- Job: the adapter on top of a powered prosthetic knee, to which the thigh socket is fixed and aligned.
- Datum: the part's axis at the crank's flat top; x toward the heel, z up.
- Above: a standard four-screw receiver. It needs a head 17.5 mm across the top and 11 mm high, with four flanks at 14 degrees, on a dome of 22 mm radius and 32 mm diameter. The head starts at z = 10.5.
- The receiver's ring is 38 mm wide. Level, its lower edge is at z = 6.6; it tilts 7 degrees each way.
- Below: the crank has a centring bore, 20 mm wide and 1.8 mm deep, and M5 threads at (9, ±16.4) and (-14.5, ±14).
- Room: y = ±24 mm. Toward the heel, the crank's eye and the rods on it stand above the flat from x = 16.6 mm on.
- Load: 1000 N down with 85 Nm in the plane of flexion, at every step.
- Sweat reaches it.
- 100 a year.

Set screws press on the flanks and the neck bends at each step, so this is 42CrMo4, hardened and tempered to 36 HRC and nickel-plated against sweat. Dome, head and spigot are turned; flange and flanks are milled.

The neck is the weak section. At 14.25 mm square it sees 85 Nm / 482 mm³ = 176 MPa, before any notch effect. Each flank therefore runs out in a 4 mm root instead of a sharp corner.

The flange is 4 mm thick and its outline is drawn close round the four screws, out to y = ±22.9. When the receiver tilts 7 degrees, its edge comes down to about z = 4.3, so screw heads may not stand proud: the holes are countersunk, and pockets cut into the dome let the heads in. The screw pairs are 23.5 mm apart, which gives 85 / 0.0235 = 3.6 kN, or 1.8 kN a screw. A 19.97 mm spigot, 1.5 mm high, takes the side force and centres the part.

CAD program (CadQuery, mm):

```python
"""Pyramid. For the thigh's socket; a spigot centres it on the crank."""

import math
import cadquery as cq

SIDES = (-1, 1)
CLEAR = {2.5: 2.9, 3: 3.4, 4: 4.5, 5: 5.5, 6: 6.6, 8: 9.0}
LEAD_IN = 0.4
PLAY = 0.03
PYRAMID_TOP, PYRAMID_HEAD, PYRAMID_FLANK, PYRAMID_D = 17.5, 11, 14, 20.5
FLANGE_T = 4
DOME_D = 32
DOME_TOP = 22
DOME_RIM = 6.5
NECK_Z = 10.5
NECK_ROOT = 4
CRANK_SCREWS, FLANGE_R, SPIGOT_D, SPIGOT_H = [(x, s * y) for x, y in ((9, 16.4), (-14.5, 14)) for s in SIDES], 6.5, 20, 1.5


def round_about(*circles):
    """The outline that runs anticlockwise round circles (x, y, radius); a negative radius is an inside corner."""
    touches = []
    for (x0, y0, r0), (x1, y1, r1) in zip(circles, circles[1:] + circles[:1]):
        out = math.atan2(y1 - y0, x1 - x0) - math.acos((r0 - r1) / math.hypot(x1 - x0, y1 - y0))
        touches.append(out)
    x, y, r = circles[0]
    outline = cq.Workplane("XY").moveTo(x + r * math.cos(touches[-1]), y + r * math.sin(touches[-1]))
    for k, (x, y, r) in enumerate(circles):
        start, end = touches[k - 1], touches[k]
        sweep = (end - start) % (2 * math.pi) if r > 0 else -((start - end) % (2 * math.pi))
        arc = [(x + r * math.cos(start + sweep * f), y + r * math.sin(start + sweep * f)) for f in (0.5, 1)]
        x1, y1, r1 = circles[(k + 1) % len(circles)]
        outline = outline.threePointArc(*arc).lineTo(x1 + r1 * math.cos(end), y1 + r1 * math.sin(end))
    return outline.close()


def both_sides(*circles):
    """An outline that is symmetric about its x axis, from the circles of its upper half, listed from +x to -x."""
    return round_about(*circles, *[(x, -y, r) for x, y, r in reversed(circles) if y])


def domed_pyramid():
    """The head and its dome; each flank runs out in a round root."""
    top, r, lean = NECK_Z + PYRAMID_HEAD, PYRAMID_D / 2, math.radians(PYRAMID_FLANK)
    x = PYRAMID_TOP / 2 - (PYRAMID_HEAD - NECK_ROOT) * math.tan(lean) + NECK_ROOT / math.cos(lean)
    flank_x = x - NECK_ROOT * math.cos(lean)
    flank_z = NECK_Z + NECK_ROOT + NECK_ROOT * math.sin(lean)

    def side_view(plane):
        return (
            cq.Workplane(plane)
            .moveTo(x, NECK_Z)
            .radiusArc((flank_x, flank_z), NECK_ROOT)
            .lineTo(PYRAMID_TOP / 2, top)
            .lineTo(-PYRAMID_TOP / 2, top)
            .lineTo(-flank_x, flank_z)
            .radiusArc((-x, NECK_Z), NECK_ROOT)
            .close()
            .extrude(DOME_TOP / 2, both=True)
        )

    blank = (
        cq.Workplane("XZ")
        .polyline([(0, NECK_Z), (r + 0.5, NECK_Z), (r, NECK_Z + 1), (r, top - 1), (r - 1, top), (0, top)])
        .close()
        .revolve(360, (0, 0), (0, 1))
    )
    dome = (
        cq.Workplane("XZ")
        .moveTo(0, NECK_Z)
        .lineTo(0, 0)
        .lineTo(DOME_D / 2, 0)
        .lineTo(DOME_D / 2, DOME_RIM)
        .radiusArc((DOME_TOP / 2, NECK_Z), -22)
        .close()
        .revolve(360, (0, 0), (0, 1))
    )
    return side_view("XZ").intersect(side_view("YZ")).intersect(blank).union(dome)


flange = both_sides(
    (0, 0, DOME_D / 2 + 0.25), *[(x, y, FLANGE_R) for x, y in CRANK_SCREWS if y > 0]
).extrude(FLANGE_T)

spigot = (
    cq.Workplane("XY", origin=(0, 0, -SPIGOT_H))
    .circle((SPIGOT_D - PLAY) / 2)
    .extrude(SPIGOT_H + 1)
    .faces("<Z")
    .chamfer(LEAD_IN)
)

flange_top = cq.Workplane("XY", origin=(0, 0, FLANGE_T))
head_room = flange_top.pushPoints(CRANK_SCREWS).circle(11.6 / 2).extrude(7)

result = (
    domed_pyramid()
    .union(flange)
    .union(spigot)
    .copyWorkplane(cq.Workplane("XY", origin=(0, 0, FLANGE_T)))
    .pushPoints(CRANK_SCREWS)
    .cskHole(CLEAR[5], 2.24 * 5, 90)
    .cut(head_room)
)
```
